- Job: carries a powered leg joint's torque from its gear to the leg's arm, and turns in the joint's main bearing.
- Datum: z along the joint axis, from leg to motor; z = 0 is the seal's leg-side face.
- Arm: meets the hub at z = −0.5. Pilot bore 24 mm; six 5.5 mm holes on a 50 mm circle from 0°; two 5 mm dowels on it at 90° and 270°.
- Lip seal: runs on 65 mm, z 0 to 4.
- Bearing inner ring: bore 60 mm, z 6 to 14. A clamp ring above it has a 40.6 mm bore and twelve 3.4 mm holes on a 52 mm circle from 15°.
- Gear cup: seats at z = 22. Boss 40 mm, bore 20 mm, 3 mm thick; nine 5.5 mm holes on a 30 mm circle from 0°.
- A 4 mm sensor rod is bonded on the axis, toward the motor.
- Torque: 123 Nm repeated peak. Grease inside, light rain outside.
- 400 a year.

All the diameters share one axis, so I turn the hub. Bearing seat, seal land and gear pilot are cut in one chucking, which keeps them concentric. 7075-T6 gives strong threads at low mass. The seal land is finely turned and stays bare; its wear under the lip is to be tested.

The 60 mm seat ends at z = 13.8, 0.2 mm below the bearing's face. The clamp ring therefore presses on the bearing before it can meet the hub. Above it, a 40 mm boss matches the gear cup and passes through the clamp ring.

Nine M5 threads take the cup: at 10 kN each and friction of 0.15 they hold 202 Nm. Two dowels back up the arm's six screws. If they carried the peak alone, each would see 123 / (2 × 0.025) = 2.5 kN, or 61 MPa on 5 × 8 mm.

The twelve M3 threads sit 15° from the arm's M5 threads and dowels, so the blind holes pass each other. The rod's hole is 18 mm deep and also blind, so it opens no leak path to the leg side.

The part in CadQuery (millimetres):

```python
"""Output hub."""

from math import radians, tan
import cadquery as cq

ARM_FACE = -0.5
LEAD_IN = 0.5
PILOT_PLAY = 0.04
PIN_PRESS = 0.02  # pin holes are reamed under size
NIP = 0.2  # the clamp ring bears on the roller bearing, even at its least width, before it meets the hub
ROLLER_BORE = 60
ROLLER_Z = 6
ROLLER_TOP = 14
HUB_D = 65
CUP_Z = 22
CUP_BOSS_D = 40
CUP_BOSS_T = 3
GEAR_PILOT = 24
CUP_BORE, CUP_PCD, CUP_SCREWS = 20, 30, 9  # M5 of class 12.9 at 10 kN each on degreased faces: 200 Nm before they slip
ROD_D = 4
ROD_Z = (6.5, 87.5)
ARM_PCD = 50
DOWEL_D = 5
PITCH = {3: 0.5, 5: 0.8}
DRILL_POINT = 140


def blind_hole(d, depth, pilot_d, pilot_depth, lead=0):
    """The solid of a blind hole down from the origin, with the drilled pilot hole under it."""
    r, pilot_r = d / 2, pilot_d / 2
    points = [(0, 0), (r + lead, 0)]
    if lead:
        points.append((r, -lead))
    points += [(r, -depth), (pilot_r, -depth), (pilot_r, -pilot_depth),
               (0, -pilot_depth - pilot_r / tan(radians(DRILL_POINT / 2)))]
    return cq.Workplane("XZ").polyline(points).close().revolve(360, (0, 0, 0), (0, 1, 0)).val()


def tapped(d, depth):
    return blind_hole(d, depth, d - PITCH[d], depth + 2 * PITCH[d])


def reamed(d, depth):
    return blind_hole(d, depth, round(d - 0.2, 1), depth + 0.8, lead=0.3)


def circle_of(plane, tool, pcd, count, start=0):
    """Copies of a hole on a bolt circle."""
    return (
        cq.Workplane(plane)
        .polarArray(pcd / 2, start, 360, count)
        .eachpoint(lambda loc: tool.moved(loc), True)
    )


hub = (
    cq.Workplane("XY", origin=(0, 0, ARM_FACE))
    .circle(HUB_D / 2).extrude(ROLLER_Z - ARM_FACE)
    .edges("%CIRCLE").chamfer(LEAD_IN)
    .faces(">Z").workplane()
    .circle(ROLLER_BORE / 2).extrude(ROLLER_TOP - NIP - ROLLER_Z)
    .faces(">Z").edges().chamfer(LEAD_IN)
    .faces(">Z").workplane()
    .circle(CUP_BOSS_D / 2).extrude(CUP_Z - ROLLER_TOP + NIP)
    .faces(">Z").edges().chamfer(LEAD_IN)
    .faces(">Z").workplane()
    .circle((CUP_BORE - PILOT_PLAY) / 2).extrude(CUP_BOSS_T - 0.5)
    .faces(">Z").edges().chamfer(LEAD_IN)
    .faces("<Z").workplane()
    .circle((GEAR_PILOT - PILOT_PLAY) / 2).extrude(3)
    .faces("<Z").edges().chamfer(LEAD_IN)
)

arm_face = cq.Plane(origin=(0, 0, ARM_FACE), xDir=(1, 0, 0), normal=(0, 0, -1))
ring_face = cq.Plane(origin=(0, 0, ROLLER_TOP - NIP))
cup_face = cq.Plane(origin=(0, 0, CUP_Z))
rod_top = CUP_Z + CUP_BOSS_T - 0.5

result = (
    hub
    .cut(circle_of(arm_face, tapped(5, 10.3), ARM_PCD, 6))
    .cut(circle_of(arm_face, reamed(DOWEL_D - PIN_PRESS, 8), ARM_PCD, 2, start=90))
    .cut(circle_of(ring_face, tapped(3, 8), ARM_PCD + 2, 12, start=15))
    .cut(circle_of(cup_face, tapped(5, 10.5), CUP_PCD, CUP_SCREWS))
    .cut(cq.Workplane(obj=reamed(ROD_D + 0.03, rod_top - ROD_Z[0])).translate((0, 0, rod_top)))
)
```
